- Two of these draw a pair of round robot flanges together and hold them shut.
- Datum: the flanges' mating plane and common axis.
- Each flange is 148 mm across and 4.5 mm thick at its rim. A 15° flank leads down to a 138 mm neck.
- Any shoulder behind a neck stands 10 mm from the mating plane.
- A rubber ring is pulled over the clamp onto a 174 mm land beside it.
- At some joints a 177 mm bore turns round the clamp.
- A hand key can reach it only from the side, square to the axis.
- The joint must stay shut under a bending moment of 1290 N m. Dowels carry the twist.
- Greased flanks, otherwise dry.
- Yearly need: 3000 halves.

The flanks turn a pull round the ring into a force that closes the faces, so two M6 screws per pair are enough. Tightened to about 14 kN, a screw head presses on 44 mm² of seat: 316 MPa. That would crush 6061, so the ring is 7075-T6.

It is turned as a whole ring, 174 mm outside and 18 wide, then drilled, slit and tapped. This leaves 1 mm to each shoulder, and the rubber ring slides over without a step. The groove clears the flange's rim and neck by 0.5 mm, so that only the flanks bear.

Each half ends 1 mm short of the split, so the pair can still close. One end is counterbored for a head and the other is tapped, so both halves are the same part. The counterbore is open to the outside, for the key.

The part in build123d (millimetres):

```python
"""Large clamp half. Half of a V-clamp, counterbored at one end and tapped at the other."""

import math
from types import SimpleNamespace
from build123d import *

PITCH = {2.5: 0.45, 3: 0.5, 4: 0.7, 5: 0.8, 6: 1, 8: 1.25, 10: 1.5}
TAP_DRILL = {2.5: 2.05, 3: 2.5, 4: 3.3, 5: 4.2, 6: 5, 8: 6.8, 10: 8.5}
CLEARANCE = {2.5: 2.9, 3: 3.4, 4: 4.5, 5: 5.5, 6: 6.6, 8: 9, 10: 11}
COUNTERBORE = {2.5: 5, 3: 6, 4: 7.5, 5: 9, 6: 10.5, 8: 14, 10: 17}
EDGE = 0.4  # lead-in on every turned edge
FLANK = 15  # slope of the clamped flanges
CLAMP_GAP = 1  # each half ends this far short of the split


def coupling(**sizes):
    """One size of coupling. Its spigot enters 2 mm before the dowels, which are spaced unevenly, so that it seats one way only."""
    c = SimpleNamespace(**sizes)
    c.spigot = c.proud + 2
    return c


COUPLING_L = coupling(name="Large", neck=138, lip=148, tip=4.5, root=1.5, width=18, clamp=174, screw=6, seat=8, screw_length=20, pilot=106, back=21,
                      dowel=8, dowel_length=18, proud=6, dowel_circle=122, dowel_angles=(45, 117))
DOWN = (Align.CENTER, Align.CENTER, Align.MAX)


def segments(points, edge=EDGE):
    """A closed outline as (start, end, centre of the arc or None). A point's third number is its blend radius; square outside corners get a chamfer of edge."""
    corners = [Vector(p[0], p[1]) for p in points]
    sense = math.copysign(1, sum(a.cross(b).Z for a, b in zip(corners, corners[1:] + corners[:1])))
    turns = []
    for k, (point, here) in enumerate(zip(points, corners)):
        before, after = corners[k - 1] - here, corners[(k + 1) % len(corners)] - here
        a, b = before.normalized(), after.normalized()
        half = math.acos(max(-1, min(1, a.dot(b)))) / 2
        if len(point) == 3 and point[2]:
            run = point[2] / math.tan(half)
            turns.append((here + a * run, here + b * run, here + (a + b).normalized() * (point[2] / math.sin(half))))
        elif len(point) == 2 and edge and abs(a.dot(b)) < 0.05 and b.cross(a).Z * sense > 0:
            run = min(edge, 0.4 * before.length, 0.4 * after.length)
            turns.append((here + a * run, here + b * run, None))
        else:
            turns.append((here, here, None))
    joined = [part for turn, following in zip(turns, turns[1:] + turns[:1]) for part in (turn, (turn[1], following[0], None))]
    return [part for part in joined if (part[1] - part[0]).length > 1e-6]


def outline(points, edge=EDGE):
    """The half section of a round piece, from (radius, z) points, as a face in the XZ plane."""
    edges = []
    for start, end, centre in segments(points, edge):
        if centre is None:
            edges.append(Edge.make_line(start, end))
        else:
            middle = centre + ((start + end) / 2 - centre).normalized() * (start - centre).length
            edges.append(Edge.make_three_point_arc(start, middle, end))
    return Plane.XZ * Face(Wire(edges))


def ring(bore, outside, z0, z1):
    return [(bore / 2, z0), (outside / 2, z0), (outside / 2, z1), (bore / 2, z1)]


def drill(diameter, depth):
    """A hole down from each current location."""
    Cylinder(diameter / 2, depth, align=DOWN, mode=Mode.SUBTRACT)


def tap(size, depth):
    """A blind thread down from each current location, drilled three pitches deeper."""
    drill(size, depth)
    drill(TAP_DRILL[size], depth + 3 * PITCH[size])


def counterbore(size, depth, sink):
    drill(CLEARANCE[size], depth)
    drill(COUNTERBORE[size], sink)


def facing(place, way):
    return Plane(place, z_dir=way).location


def clamp_profile(c):
    slope = math.tan(math.radians(FLANK))
    bore, floor = c.neck / 2 + 0.5, c.lip / 2 + 0.5
    mouth, bottom = c.tip + (c.lip / 2 - bore) * slope, c.tip - 0.5 * slope
    return [*ring(2 * bore, c.clamp, -c.width / 2, c.width / 2), (bore, mouth), (floor, bottom), (floor, -bottom), (bore, -mouth)]


def clamp_screw_radius(c):
    return c.lip / 2 + 1.1 + COUNTERBORE[c.screw] / 2


def clamp_thread_depth(c):
    return c.screw_length - c.seat - CLAMP_GAP + 2 * PITCH[c.screw]


c = COUPLING_L

with BuildPart() as half:
    revolve(Rot(0, 0, 180) * outline(clamp_profile(c)), Axis.Z)
    split(bisect_by=Plane.YZ.offset(CLAMP_GAP), keep=Keep.TOP)
    with Locations(facing((c.clamp / 2, clamp_screw_radius(c), 0), (1, 0, 0))):
        counterbore(c.screw, c.clamp / 2, c.clamp / 2 - c.seat)
    with Locations((c.seat, clamp_screw_radius(c), 0)):
        Box(c.clamp, c.width, COUNTERBORE[c.screw], align=(Align.MIN, Align.MIN, Align.CENTER), mode=Mode.SUBTRACT)
    with Locations(facing((CLAMP_GAP, -clamp_screw_radius(c), 0), (-1, 0, 0))):
        tap(c.screw, clamp_thread_depth(c))

result = half.part
```
